We need a cover for the data-link aerial under the belly of a small unmanned aircraft, 150 a year.

The aerial is a 2.3 GHz patch, 70 mm across and 10 thick, which looks straight down. It is taped in the cover, and its lead comes through a 12 mm hole in the belly. Take that hole's centre, on the skin, as the datum. At 54 mm from it the belly lies about 8 mm lower ahead, 8 mm higher behind and 5 mm higher at each side. The cover is bonded to this painted plastic skin.

At launch, parts of the catapult pass 44 mm below the datum. The airstream is 110 km/h, the temperature -25 to 45 °C, and it rains. The aircraft lands on its back, so the cover takes no landing load.

The cover must let radio through, follow a belly curved both ways and stay above the catapult. Sintered nylon does all three without a mould, which 150 a year wouldn't repay. It is smoothed and painted against rain.

It is a round bowl with a 1.4 mm wall. At 2.3 GHz the wave is 130 mm long in air, so so thin a wall hardly disturbs it. The floor hangs 31 mm below the datum, which leaves 13 mm to the catapult. Inside, the floor is flat over about 79 mm, so the 70 mm aerial lies flush within the corner's 9 mm radius. Above the aerial's middle some 20 mm remain for its lead to bend.

The wall flares from 98 mm at the floor to about 104 at the belly. Its upper edge is cut to the skin's own curve, less 0.1 mm for glue, so the joint is even all round.

Rain and dew that run along the belly inside come down through the lead's hole, and in a closed bowl they would stay round the aerial. So the floor has a 6 mm drain 40 mm behind the datum, 2 mm clear of the aerial's edge. In a hole of 3 mm the water would hang instead of dripping out.

CAD program (build123d, mm):

```python
"""Radome; y points forward and z up. The datum, the centre of the lead's hole on the skin, lies at (0, -335, -93.8)."""

import functools
import math
from build123d import *

CUT = Mode.SUBTRACT
BOND = 0.1
HULL = [(-870, 3, 33, 27, 30, 2, 2), (-785, 33, 51, 2, 24, 1.9, 2.1), (-685, 61, 71, -27, 12, 1.9, 2.2), (-580, 86, 92, -53, 0, 1.9, 2.3),
        (-468, 106, 110, -73, 0, 1.9, 2.4), (-380, 117, 120, -87, 0, 1.9, 2.5), (-250, 128, 127, -106, 0, 1.9, 2.6), (-120, 134, 127, -122, 0, 1.9, 2.7),
        (0, 136, 124, -128, 0, 1.9, 2.7), (105, 134, 120, -126, 0, 2, 2.7), (190, 124, 116, -114, 0, 2.1, 2.5), (245, 112, 111, -82, 10, 2.1, 2.3),
        (300, 98, 106, -36, 22, 2.1, 2.2), (360, 81, 99, -21, 32, 2.1, 2.1), (420, 62, 91, -12, 38, 2, 2), (470, 44, 84, -4, 40, 2, 2)]
HULL_LEAN = 0.03  # draft of the sides
THRUST_Z = 40
RADOME_Y = -335
RADOME_Z = -125
DRAIN_Y, DRAIN_D = RADOME_Y - 40, 6  # behind the aerial's edge


def outline(corners):
    """A face through corners (u, v) or (u, v, radius); one corner alone is a circle (u, v, diameter)."""
    if len(corners) == 1:
        return Face(Wire.make_circle(corners[0][2] / 2, Plane((*corners[0][:2], 0))))
    face = Face(Wire.make_polygon([(c[0], c[1], 0) for c in corners]))
    for c in corners:
        if len(c) > 2 and c[2]:
            face = face.fillet_2d(c[2], [face.vertices().sort_by_distance((c[0], c[1], 0))[0]])
    return face


def turned(profile, at=Location(), mode=Mode.ADD):
    """A profile (radius, z) revolved about z."""
    add(Solid.revolve(Plane.XZ * outline(profile), 360, Axis.Z).moved(at), mode=mode)


def steps(a, b, count):
    return [a + (b - a) * k / count for k in range(count + 1)]


def solve(f, lo, hi):
    """Where f changes its sign between lo and hi."""
    rising = f(hi) > f(lo)
    for _ in range(40):
        mid = (lo + hi) / 2
        lo, hi = (lo, mid) if (f(mid) > 0) == rising else (mid, hi)
    return (lo + hi) / 2


def between(rows, at):
    """The row at that first value, on curves through the given rows that never overshoot them."""
    k = min(max(sum(r[0] <= at for r in rows) - 1, 0), len(rows) - 2)
    rate = lambda i, c: (rows[i + 1][c] - rows[i][c]) / (rows[i + 1][0] - rows[i][0])

    def slope(i, c):
        p, q = rate(max(i - 1, 0), c), rate(min(i, len(rows) - 2), c)
        return 2 * p * q / (p + q) if p * q > 0 else 0

    h = rows[k + 1][0] - rows[k][0]
    t = (at - rows[k][0]) / h
    if not 0 <= t <= 1:
        return [rows[k + (t > 1)][c] + rate(k, c) * h * (t - (t > 1)) for c in range(1, len(rows[0]))]
    return [(1 + 2 * t) * (1 - t) ** 2 * rows[k][c] + t * (1 - t) ** 2 * h * slope(k, c) + t * t * (3 - 2 * t) * rows[k + 1][c] + t * t * (t - 1) * h * slope(k + 1, c)
            for c in range(1, len(rows[0]))]


def curve(points):
    return Edge.make_spline([Vector(p) for p in points], parameters=list(range(len(points))))


def loop(*runs):
    """A closed wire: a spline through each run of points, and a straight line across each gap."""
    edges = []
    for run, after in zip(runs, runs[1:] + runs[:1]):
        if len(run) > 1:
            edges.append(curve(run))
        if (Vector(run[-1]) - Vector(after[0])).length > 1e-6:
            edges.append(Edge.make_line(run[-1], after[0]))
    return Wire(edges)


hull_row = functools.cache(lambda y: between(HULL, y))


def hull_skin(y, angle):
    half, top, bottom, mid, above, below = hull_row(y)
    c, s = math.cos(math.radians(angle)), math.sin(math.radians(angle))
    n, high = (above, top - mid) if s >= 0 else (below, mid - bottom)
    r = (abs(c) ** n + abs(s) ** n) ** (-1 / n)
    return half * r * c * (1 - HULL_LEAN * abs(r * s)), mid + high * r * s


def hull_normal(y, angle):
    (x0, z0), (x1, z1), (x2, z2), (x3, z3) = hull_skin(y, angle - 0.2), hull_skin(y, angle + 0.2), hull_skin(y - 0.5, angle), hull_skin(y + 0.5, angle)
    return Vector(x3 - x2, 1, z3 - z2).cross(Vector(x1 - x0, 0, z1 - z0)).normalized()


def hull_point(y, angle, depth=0):
    """The point of station y at an angle from the right side (90 is the top), at a depth under the skin."""
    (x, z), n = hull_skin(y, angle), hull_normal(y, angle)
    run = depth / (1 - n.Y ** 2)
    return Vector(x - run * n.X, y, z - run * n.Z if angle % 180 else z)


def hull_arc(y, a, b, depth, count=16):
    """Points round station y; an end given as "seam" lies at the height THRUST_Z on the right side, "far seam" on the left."""
    if isinstance(a, str) or isinstance(b, str):
        seam = solve(lambda v: hull_point(y, v, depth).Z - THRUST_Z, -30, 60)
        a, b = ({"seam": seam, "far seam": 180 - seam}.get(v, v) for v in (a, b))
    return [hull_point(y, v, depth) for v in steps(a, b, count)]


def stations(y0, y1):
    return steps(y0, y1, max(round(abs(y1 - y0) / (20 if y1 > 300 else 30)), 2))


@functools.cache
def hull(y0, y1, a, b, depth):
    """The solid under the fuselage's skin between two stations and two angles, closed by a flat face."""
    return Solid.make_loft([loop(hull_arc(y, a, b, depth)) for y in stations(y0, y1)])


slope = lambda angle: math.tan(math.radians(angle))

with BuildPart() as part:
    turned([(0, 0), (49, 0, 10), (54, 50), (52.6, 50), (47.7, 1.4, 9), (0, 1.4)], Pos(0, RADOME_Y, RADOME_Z))
    add(hull(RADOME_Y - 60, RADOME_Y + 60, 180, 360, -BOND), mode=CUT)
    add(Solid.make_cylinder(DRAIN_D / 2, 5, Plane((0, DRAIN_Y, RADOME_Z - 1))), mode=CUT)  # drain through the floor

result = part.part
```
